A robot's welding torch has a bent neck: a copper tube carrying 350 A in a thin insulating sleeve, 13.9 mm outside. We need its outer casing, which is electrically dead and carries the neck's loads.

The neck turns through 45°. Measured along the centre lines from their corner, a steel shank grips the casing from 144 to 69 mm before it, and the nozzle's seat from 33 to 59 mm after it. Both are bored to suit your part and joined to it by heat. The wire inside feeds better the gentler the bend.

A collision pushes with up to 50 N at the wire's tip, 154 mm beyond the shank's mouth. Hot spatter lands on it. 1,500 a year.

Spatter, brazing heat and a bending load suit a tube of stainless 304. I take 16 mm with a 1 mm wall: its 14 mm bore slides over the 13.9 mm sleeve while everything is straight.

The shank and the nozzle's seat are brazed to the casing before it goes over the sleeve, which would not stand the heat. The three tubes are then bent as one. The copper and its sleeve fill the casing and serve as the mandrel, so the thin wall does not buckle and nothing has to be threaded round a bend.

The radius is nearly as large as the seat allows. At 70 mm the bend ends 70 × tan 22.5° = 29 mm past the corner, 4 mm before the nozzle's seat, which needs straight tube. The casing reaches from 143 mm before the corner to 57 mm after it, just short of both fittings' far ends.

Past the bend the wire's tip also lies 86 mm to the side of the shank's axis, so the longest lever is √(154² + 86²) = 176 mm. At the shank's mouth the collision gives up to 50 × 0.176 = 8.8 N m. With a section modulus of 166 mm³ that is 53 MPa, well inside 304's yield.

The part in build123d (millimetres):

```python
"""Neck jacket. The corner of its centre lines is at z = 456, with the shank's end below it."""

import math
from collections import namedtuple
from build123d import *

NeckTube = namedtuple("NeckTube", "d wall start end")


def polar(radius, angle, centre=(0, 0)):
    return centre[0] + radius * math.cos(math.radians(angle)), centre[1] + radius * math.sin(math.radians(angle))


SHANK_SEAT = 312
NECK_CORNER = 456
NECK_R = 70
NECK_ANGLE = 45
JACKET = NeckTube(16, 1, SHANK_SEAT + 1, 57)
tube = JACKET

with BuildPart() as bent:
    with BuildLine(Plane.XZ):
        FilletPolyline((0, tube.start), (0, NECK_CORNER), polar(tube.end, 90 + NECK_ANGLE, (0, NECK_CORNER)), radius=NECK_R)
    with BuildSketch(Plane.XY.offset(tube.start)):
        Circle(tube.d / 2)
        Circle(tube.d / 2 - tube.wall, mode=Mode.SUBTRACT)
    sweep()

result = bent.part
```
